This cover closes the right side of a robot's upper arm, over the main cable bundle. Datum: the shoulder axis in the arm's middle plane; x forward, z along the arm, y outward to the right.

The arm's seat is flat at y 86 from z 200 up to a round top about the elbow axis (z 350). Below z 200 it slopes in to y 61 at z 151, then runs straight to z 134. M4 threads:
- at y 86: (0, 415), (±64, 363), (±64, 281), (29, 212) and (−65, 212), as (x, z)
- at y 61: (−3, 142) and (−55, 142)

Inside, the cable and its clips arch round the elbow axis to 56 mm radius and reach y 112. The outside should carry on the arm's skin, about 143 mm wide at the seat. No working load, but it gets knocked in rental use and comes off for cable service. IP40. Quantity: 2,000 a year.

A thin curved shell with nine screw points, 2,000 times a year, suits pressure die casting. I use A380 with a 3 mm wall, which fills well.

The cable sets the depth. It reaches y 112, so the inside lies at 113 and the outside at 116 over the arch. The 1 mm between them is close but enough, since the clips hold the bundle there. Lower down, the shell narrows with the arm and follows the stepped seat to z 134.

The screws sit in round pockets, 9.5 mm wide at the bottom, with 4 mm of metal under each head. An M4 x 10 screw then reaches 6 mm into the arm, and its head is sheltered from blows. The pockets widen outward by 4% a side, so the die can draw them. Each pocket's wall forms a post that rests on the arm at its screw, so tightening doesn't bend the shell.

CAD program (FreeCAD, mm):

```python
"""Right arm cover, mirrored from the left one. Y points to the left here, so the brief's y 86 is y -86 on the finished cover."""

import math
import FreeCAD as App
import Part
from FreeCAD import Vector

ARM_L = 350
DRAFT = 0.03  # slope of cast faces away from the parting
COVER_WALL = 3
FAR = 600  # larger than any piece
LEFT = Vector(0, 1, 0)
ARM_ROWS = ((20, 60, 36, 32, 50, -56, 40, -66), (50, 50, 36, 20, 50, -58, 40, -68), (78, 40, 36, 11, 50, -59, 40, -69),
            (105, 37, 36, 6, 52, -59, 42, -70), (130, 38, 41, 3, 65, -60, 53, -72), (155, 38, 52, 2, 92, -60, 75, -73),
            (180, 40, 68, 7, 110, -59, 90, -74), (205, 50, 87, 20, 115.5, -58, 94, -74), (232, 64, 94, 41, 116, -58, 95, -74),
            (260, 72, 95, 53, 116, -58, 95, -74), (290, 74, 95, 57, 116, -58, 95, -74), (320, 74, 95, 58, 116, -58, 95, -74),
            (ARM_L, 74, 95, 58, 116, -58, 95, -74))
ARM_SEAM, ARM_KNEE_Z, ARM_TOE_Y, ARM_TOE_Z, ARM_HEEL_Z = 86, 200, 61, 134, 151  # the covers' seat steps in below the knee
THREAD = {3: (0.5, 3.4, 5.5, 2.5), 4: (0.7, 4.5, 7, 3), 5: (0.8, 5.5, 8.5, 4), 6: (1, 6.6, 10, 5), 8: (1.25, 9, 13, 6), 10: (1.5, 11, 16, 8),
          12: (1.75, 13.5, 18, 10)}


def outline(z, corners):
    """A polygon through corners (u, v) or (u, v, radius)."""
    spots = [Vector(c[0], c[1], z) for c in corners]
    bends = []
    for k, c in enumerate(corners):
        here, r = spots[k], c[2] if len(c) > 2 else 0
        if not r:
            bends.append([here])
            continue
        a = (spots[k - 1] - here).normalize()
        b = (spots[(k + 1) % len(spots)] - here).normalize()
        half = a.getAngle(b) / 2
        reach = r / math.tan(half)
        middle = (a + b).normalize()
        bends.append([here + a * reach, here + middle * (r / math.sin(half) - r), here + b * reach])
    edges = []
    for bend, following in zip(bends, bends[1:] + bends[:1]):
        if len(bend) > 1:
            edges.append(Part.Arc(*bend).toShape())
        edges.append(Part.LineSegment(bend[-1], following[0]).toShape())
    return Part.Wire(edges)


def mirrored(half):
    """Corners from v = 0 round to v = 0, and back on the other side."""
    return [*half, *((u, -v, *r) for u, v, *r in reversed(half) if v)]


def on_side(y, spots):
    return [Vector(x, y, z) for x, z in spots]


def pairs(*spots):
    return [(s * a, b) for a, b in spots for s in (1, -1) if s > 0 or a]


def post(at, d, length, taper=0.0):
    """A round boss that loses taper a side for each millimetre of its length."""
    # the seam of the cone points to the rim of the cover, where the boss runs into the wall
    out = Vector(at.x, 0, at.z - 250).normalize()
    end = at + LEFT * length
    profile = Part.makePolygon([at, at + out * (d / 2), end + out * (d / 2 - taper * length), end, at])
    return Part.Face(profile).revolve(at, LEFT, 360)


def arm_section(row, wall=0, flare=1):
    z, fore, y_fore, side_fore, half, side_aft, y_aft, aft = row
    w = wall * flare
    return mirrored([(fore - wall, 0), (fore - wall - DRAFT * y_fore, y_fore - 0.4 * w, 12 - wall), (side_fore - 0.5 * wall, half - w, 7 - wall / 2),
                     (side_aft + 0.5 * wall, half - w, 7 - wall / 2), (aft + wall + DRAFT * y_aft, y_aft - 0.4 * w, 12 - wall), (aft + wall, 0)])


def arm_skin(wall=0):
    """Waist, fork and covers in one flowing body; with a wall, the room inside it."""
    near = zip(ARM_ROWS[:1] + ARM_ROWS, ARM_ROWS, ARM_ROWS[1:] + ARM_ROWS[-1:])
    sections = [outline(row[0], arm_section(row, wall, math.hypot(1, (b[4] - a[4]) / (b[0] - a[0])))) for a, row, b in near]
    body = Part.makeLoft(sections, True, False, False, 8)
    top = arm_section(ARM_ROWS[-1], wall)
    profile = Part.Face(outline(ARM_L, mirrored([*top[:3], (0, top[2][1])])))
    dome = profile.revolve(Vector(0, 0, ARM_L), Vector(0, -1, 0), 180)
    return body.fuse(dome).removeSplitter()


ARM_SPOTS = [*pairs((0, ARM_L + 65), (64, ARM_L + 13), (64, 281)), (29, 212), (-65, 212)]
ARM_TOE_SPOTS = [(-3, 142), (-55, 142)]
BOLT_SPOTS = on_side(ARM_SEAM + 4, ARM_SPOTS) + on_side(ARM_TOE_Y + 4, ARM_TOE_SPOTS)
BOLT_SIZE, BOLT_GRIP = 4, 4


def arm_cover_space(stock=0.0, toe=ARM_TOE_Z, lean=-5):
    """All that lies outside the seat of an arm cover."""
    seat = [(200, toe + stock + lean), (ARM_TOE_Y + stock, toe + stock), (ARM_TOE_Y + stock, ARM_HEEL_Z), (ARM_SEAM + stock, ARM_KNEE_Z),
            (ARM_SEAM + stock, FAR), (200, FAR)]
    corners = [Vector(-200, y, z) for y, z in seat]
    return Part.Face(Part.makePolygon(corners + corners[:1])).extrude(Vector(400, 0, 0))


def make_left_arm_cover():
    d = THREAD[BOLT_SIZE][2] + 2.5
    outside = arm_skin().common(arm_cover_space())
    outside = outside.cut([post(p, d, 60, -0.04) for p in BOLT_SPOTS])
    inside = arm_skin(COVER_WALL).common(arm_cover_space(-1, ARM_TOE_Z + 4, 5))
    inside = inside.cut([post(p - LEFT * (BOLT_GRIP + 3), d + 4, 70, -0.04) for p in BOLT_SPOTS])
    holes = [Part.makeCylinder(THREAD[BOLT_SIZE][1] / 2, BOLT_GRIP + 0.5, p, LEFT * -1) for p in BOLT_SPOTS]
    return outside.cut(inside).cut(holes)


result = make_left_arm_cover().mirror(Vector(0, 0, 0), LEFT)
Part.show(result)
```
